Carries a robot's tool flange and bends measurably under load, so that foil gauges (3.5 × 3 mm) can read all six force components. Depths are below the tool face.
- Wrist spigot: Ø54, from 48.6 up to 41.6, with six radial M3 threads at 45.4: five at 60° pitch from 90°, one at 40°.
- Joint cover: a PTFE ring of bore Ø61.4, with a rubber band over it, lies round this joint and its screws, up to 42.1. The screw heads must not stand out under it.
- Tool flange: rests at 13.5 in a Ø26 recess. Four M4 screws on Ø18 from 45°; Ø3 dowel at radius 9, 90°. Its skirt, bore Ø58.7, ends at 41.8 and must be sealed against this part.
- Board: ring 29.6 to 52.6 across, on two M2.5 posts at radius 22.5, 0 and 180°.
- A lead with a 6 × 3 mm plug comes up the axis and goes out to the board.
- Load: up to 14 Nm of bending when a brake slips.
- 3,000 a year.

I want all force to pass through a few short beams that strain evenly, so the part is a hub and a rim joined by four spokes. It is one piece, since a joint would creep and spoil the reading. 7075 gives a high yield at a low modulus, so it strains well and springs back. It is turned, then the windows are milled with 2.6 mm corners.

The spokes are 8 wide and 4 mm thick, just enough flank for a 3 mm gauge. Faces read thrust and tilt; flanks read side forces and twist. At 14 Nm two spokes carry 14 / (2 × 0.020) = 350 N each. With the bend reversing 6 mm from the root, that gives 350 × 6 / 21.3 = 99 MPa.

The board stands on two lugs from the rim, off the spokes. The hub has a Ø8 bore and a 3 × 6 mm slot for the lead. A groove in the rim holds an O-ring, whose small side force is an error to be tested.

The part in CadQuery (millimetres):

```python
"""Sensor body. The force and torque sensor: a port ring with two lugs for the board, four gauged spokes and a hub."""

import cadquery as cq

TOOL_OFFSET = 92.1
SLIP = 0.015
LEAD = 0.4  # lead-in chamfer
PITCH = {2.5: 0.45, 3: 0.5, 4: 0.7, 5: 0.8, 6: 1, 8: 1, 16: 1.5}
SUNK_HEAD = {3: 5.6, 4: 7.5}  # DIN 965
SUNK_BY = 0.15
RING_SEAT = 1.3
SEAM_KEY = 10  # one screw of each seam stands so many degrees off its pitch: a link goes on one way only
DOWEL_D = 3
DOWEL_L = 8
CORD, CORD_SQUEEZED = 1.5, 1.2  # O-rings


class Module:
    """One size of joint. Z is its axis, with the output below and the cap above; the side port lies on +X at z = 0."""

    def __init__(self, r, seam, band, seam_screws, gear_r):
        self.r = r  # barrel
        self.seam = seam  # end face of the port that the output carries
        self.band = band  # length of the ring seat
        self.seam_screws = seam_screws  # count, thread, length
        self.gear_r = gear_r

    seat_r = property(lambda m: m.r - RING_SEAT)
    mouth_r = property(lambda m: max(m.gear_r, m.r - 3))
    spigot_r = property(lambda m: m.mouth_r - 2)
    spigot_l = property(lambda m: m.band + 0.5)


SMALL = Module(r=32, seam=-43.5, band=6.5, seam_screws=(6, 3, 8), gear_r=29)
TOOL_R = 31.5
TOOL_SEAM = -TOOL_OFFSET - SMALL.seam
TOOL_FLOOR = -15
SPOKE_Z, SPOKE_T, SPOKE_W, SENSOR_HUB, SENSOR_RIM, SENSOR_CIRCLE = -40, 4, 8, 13, 25, 18
SENSOR_SEAL = 56
SENSOR_SEAL_Z = -38.2
SENSOR_BORE, SENSOR_SLOT, SENSOR_LUG = 8, (3, 6), 3
TOOL_POSTS = 22.5


def turned(corners):
    """A solid of revolution about Z from its half section."""
    return cq.Workplane("XZ").polyline(corners).close().revolve(360, (0, 0, 0), (0, 1, 0))


def around(radius, angles, z=0):
    return [cq.Location((0, 0, 0), (0, 0, 1), a) * cq.Location((radius, 0, z)) for a in angles]


def spaced(count, start=0.5):
    return [(k + start) * 360 / count for k in range(count)]


def seam_places(m, radius):
    """Radial screws of a seam, in a frame on the port's end face whose Z points into the port."""
    first, *others = spaced(m.seam_screws[0])
    places = around(radius, [first + SEAM_KEY, *others], m.spigot_l / 2 - 0.3)
    return [p * cq.Location((0, 0, 0), (0, 1, 0), 90) for p in places]


def tapped_hole(d, depth):
    """A blind tapped hole down from z = 0, drilled three pitches deeper."""
    core, end = (d - PITCH[d]) / 2, depth + 3 * PITCH[d]
    return turned([(0, 0), (d / 2, 0), (d / 2, -depth), (core, -depth), (core, -end), (0, -end - 0.6 * core)])


def sunk_hole(m):
    d = m.seam_screws[1]
    mouth, bore, depth = SUNK_HEAD[d] / 2 + SUNK_BY, d / 2 + 0.1, m.seat_r - m.spigot_r + 1
    return turned([(0, 0.05), (mouth + 0.05, 0.05), (bore, bore - mouth), (bore, -depth), (0, -depth)])


SENSOR_TOP = TOOL_FLOOR + 1.5
SENSOR_GROOVE = ((SENSOR_SEAL + CORD - CORD_SQUEEZED) / 2, SENSOR_SEAL_Z - 1, SENSOR_SEAL_Z + 1)
SENSOR_SCREWS = around(SENSOR_CIRCLE / 2, spaced(4), SENSOR_TOP)


def sensor_windows():
    """The openings between the spokes, drawn in a frame whose axes run along the spokes."""
    plane = cq.Workplane("XY", origin=(0, 0, SPOKE_Z)).transformed(rotate=(0, 0, 45))
    spokes = plane.rect(2 * TOOL_R, SPOKE_W).extrude(SPOKE_T).union(plane.rect(SPOKE_W, 2 * TOOL_R).extrude(SPOKE_T))
    lugs = plane.polarArray(TOOL_POSTS, -45, 360, 2).circle(SENSOR_LUG).extrude(SPOKE_T)
    return (
        plane.circle(SENSOR_RIM).circle(SENSOR_HUB + 1).extrude(SPOKE_T)
        .cut(spokes)
        .cut(lugs)
        .edges("|Z").fillet(2.6)
    )


def sensor_blank():
    m, collar, top, bore = SMALL, TOOL_SEAM + SMALL.band, SPOKE_Z + SPOKE_T, SENSOR_BORE / 2
    hub, rim = SENSOR_HUB - SLIP, TOOL_R - 2.5
    return (
        cq.Workplane("XZ")
        .moveTo(bore, SPOKE_Z)
        .lineTo(m.spigot_r, SPOKE_Z)
        .lineTo(m.spigot_r, TOOL_SEAM + LEAD)
        .lineTo(m.spigot_r + LEAD, TOOL_SEAM)
        .lineTo(m.seat_r, TOOL_SEAM)
        .lineTo(m.seat_r, collar)
        .lineTo(rim, collar)
        .lineTo(rim, top - LEAD)
        .lineTo(rim - LEAD, top)
        .lineTo(hub + 0.8, top)
        .tangentArcPoint((hub, top + 0.8), relative=False)
        .lineTo(hub, SENSOR_TOP - LEAD)
        .lineTo(hub - LEAD, SENSOR_TOP)
        .lineTo(bore, SENSOR_TOP)
        .close()
        .revolve(360, (0, 0, 0), (0, 1, 0))
    )


m, (root, low, high) = SMALL, SENSOR_GROOVE
groove = cq.Workplane("XY", origin=(0, 0, low)).circle(TOOL_R).circle(root).extrude(high - low)
sensor = sensor_blank().cut(groove).cut(sensor_windows())

screw_hole = tapped_hole(4, 10.5).val()
for place in SENSOR_SCREWS:
    sensor = sensor.cut(cq.Workplane(obj=screw_hole.moved(place)))

sensor = (
    sensor.copyWorkplane(cq.Workplane("XY", origin=(0, 0, SENSOR_TOP)))
    # H7 dowel hole, over its pilot hole
    .moveTo(0, SENSOR_CIRCLE / 2).circle(DOWEL_D / 2).cutBlind(-DOWEL_L / 2)
    .moveTo(0, SENSOR_CIRCLE / 2).circle(DOWEL_D / 2 - 0.1).cutBlind(-(DOWEL_L / 2 + 0.6))
    # board pillars
    .pushPoints([(TOOL_POSTS, 0), (-TOOL_POSTS, 0)]).hole(2.5)
    # way out for the lead that comes up the bore
    .moveTo(0, -SENSOR_HUB).rect(SENSOR_SLOT[0], 2 * SENSOR_HUB).cutBlind(-SENSOR_SLOT[1])
)

seam_hole = sunk_hole(m).val()
for place in seam_places(m, m.seat_r):
    sensor = sensor.cut(cq.Workplane(obj=seam_hole.moved(cq.Location((0, 0, TOOL_SEAM)) * place)))

result = sensor
```
